Please draw the top plate of our drone's hub, 200 a year. Datum: hub axis, x right, y back, mm.

Six arm sockets, 60° apart from x, screw up under it: M4 at radii 165 and 194, 14 either side; 4 mm dowels at both radii, 8 off, alternately anticlockwise and clockwise. Each brings 65 N m, shared with a plate 42 below. Webs take M3 at radius 171 midway between arms, offset ±23 and ±69, and at y ±109.5, x ±62, ±90, ±118.

Two batteries, together 268 x 193, pass through, with 3 spare at each side and 5 at each end. Their plugs, 21 x 10.5 at (±22, 121), need 22 for fingers. Posts of 7.1: radius 180 on each arm, and (0, ±178). Tray: M3 at (±43, -119 and -149); its harness needs 60 x 36 at (0, -137). Coax: 8 mm at (±151, 32). The cover's inside radius is 203.

The plate is mostly a ring round a large hole, and the arms load it in its own plane. 65 N m over 42 mm is a pair of about 1.5 kN, so I want strong flat sheet: 2 mm 7075-T6, laser cut and anodised.

The outline is a plain circle of 201 mm radius, 2 mm inside the cover. The battery opening is 274 x 203 mm, the packs plus the given play. Behind it a notch 109 mm wide runs back to y = 148, which leaves 22 mm beside and behind the plugs. All corners of the opening have 10 mm radii, since sharp ones would gather stress where the ring is narrowest, about 35 mm.

Screw holes are clearance size, 4.5 and 3.4 mm. The dowel holes finish at 3.98 mm, a press fit. They are reamed together with the sockets, because separately drilled holes wouldn't line up well enough to share the load. So the laser cuts only 3 mm pilots there; the program draws the holes as finished.

The part in build123d (millimetres):

```python
"""Upper deck."""

import math
from build123d import *

ARMS = 6
HANDS = ("CCW", "CW")  # how the rotors of the odd and the even arms turn
CLEAR = {3: 3.4, 4: 4.5}  # clearance holes
DECK = 2
FLOOR_Z = 187
DECK_GAP = 40
DECK_R = 201
SOCKET_RADII = (165, 194)
SOCKET_SCREWS = [(r, y) for r in SOCKET_RADII for y in (-14, 14)]
DOWEL_D = 4
DOWEL_Y = {"CCW": 8, "CW": -8}
DOWEL_SEAT = DOWEL_D - 0.02
COAX_GROMMET = (8, 4, 11)
SHELL_POST = (7.1, 10)
LEDGE_POST_R = 180
WEB_HOLE = 8
SIDE_WEB_R = 179
SIDE_WEB_SCREWS = (-69, -23, 23, 69)
CROSS_WEB_SCREWS = ((36, 90, 118), (62, 90, 118))
POCKET_Y = 178
PACK = (132, 193, 77)
PACK_GAP = 4
EDGING_WALL = 1.5
BAY_CORNER = 10
BUFFER_T = 5
PACK_X = PACK[0] + PACK_GAP / 2
BAY_X, BAY_Y, HAND_ROOM = PACK_X + 2 * EDGING_WALL, PACK[1] / 2 + BUFFER_T, 22  # HAND_ROOM is free beside and behind the battery plugs
INLET_AT = (22, 121)
INLET = (21, 10.5, 21)
AVIONICS_Y = -134
TRAY_POSTS = (86, 30)
WHIP_AT = (151, 32)
HARNESS_Y = -129


def polar(r, degrees):
    return r * math.cos(math.radians(degrees)), r * math.sin(math.radians(degrees))


def both_sides(x, y):
    return [(x * a, y * b) for a in (-1, 1) for b in (-1, 1)]


def round_about(r, count, start=0):
    return [polar(r, start + 360 * k / count) for k in range(count)]


def turned_to(k, point):
    """A point or direction of the first arm, on arm k."""
    return Vector(point).rotate(Axis.Z, 360 / ARMS * k)


DECK_SCREWS = [tuple(turned_to(k, p))[:2] for k in range(ARMS) for p in SOCKET_SCREWS]
ROOF_DOWELS, FLOOR_DOWELS = ([tuple(turned_to(k, (r, side * DOWEL_Y[HANDS[k % 2]])))[:2] for k in range(ARMS) for r in SOCKET_RADII] for side in (1, -1))
WEB_Z = FLOOR_Z + DECK_GAP / 2
ALONG_X = Rot(Z=90) * Rot(X=90)  # a piece's z along x, its y up
SIDE_WEBS = [Rot(Z=360 / ARMS * (k + 0.5)) * Pos(SIDE_WEB_R, 0, WEB_Z) * Rot(Z=180) * ALONG_X for k in range(ARMS)]
CROSS_WEBS = [Pos(0, side * BAY_Y, WEB_Z) * Rot(Z=side * 90) * ALONG_X for side in (-1, 1)]
SIDE_ROWS, CROSS_ROWS = [SIDE_WEB_SCREWS] * 2, [[side * x for x in row for side in (-1, 1)] for row in CROSS_WEB_SCREWS]  # along the lower and the upper flange
WEBS = [(place, SIDE_ROWS) for place in SIDE_WEBS] + [(place, CROSS_ROWS) for place in CROSS_WEBS]
FLOOR_WEB_SCREWS, ROOF_WEB_SCREWS = ([tuple((place * Pos(x, 0, WEB_HOLE)).position)[:2] for place, rows in WEBS for x in rows[upper]] for upper in (0, 1))
LEDGE_POSTS = round_about(LEDGE_POST_R, ARMS)
POCKETS = [(0, -POCKET_Y), (0, POCKET_Y)]
ROOF_POSTS = LEDGE_POSTS + POCKETS
TRAY_FEET = [(x, AVIONICS_Y + y) for x, y in both_sides(TRAY_POSTS[0] / 2, TRAY_POSTS[1] / 2)]
WHIPS = [(side * WHIP_AT[0], WHIP_AT[1]) for side in (-1, 1)]

with BuildPart() as deck:
    with BuildSketch():
        Circle(DECK_R)
        # The bay's sides are the packs' side stops; the notch behind it gives a hand room at the plugs
        with BuildSketch(mode=Mode.SUBTRACT) as bay:
            Rectangle(2 * BAY_X, 2 * BAY_Y)
            Rectangle(2 * (INLET_AT[0] + HAND_ROOM) + INLET[0], INLET_AT[1] + INLET[1] / 2 + HAND_ROOM, align=(Align.CENTER, Align.MIN))
            fillet(bay.vertices(), BAY_CORNER)
        with Locations(*DECK_SCREWS):
            Circle(CLEAR[4] / 2, mode=Mode.SUBTRACT)
        with Locations(*ROOF_WEB_SCREWS, *TRAY_FEET):
            Circle(CLEAR[3] / 2, mode=Mode.SUBTRACT)
        for places, d in ((ROOF_POSTS, SHELL_POST[0]), (ROOF_DOWELS, DOWEL_SEAT), (WHIPS, COAX_GROMMET[0])):
            with Locations(*places):
                Circle(d / 2, mode=Mode.SUBTRACT)
        with Locations((0, HARNESS_Y - 8)):
            RectangleRounded(60, 36, 10, mode=Mode.SUBTRACT)
    extrude(amount=DECK)

result = deck.part
```
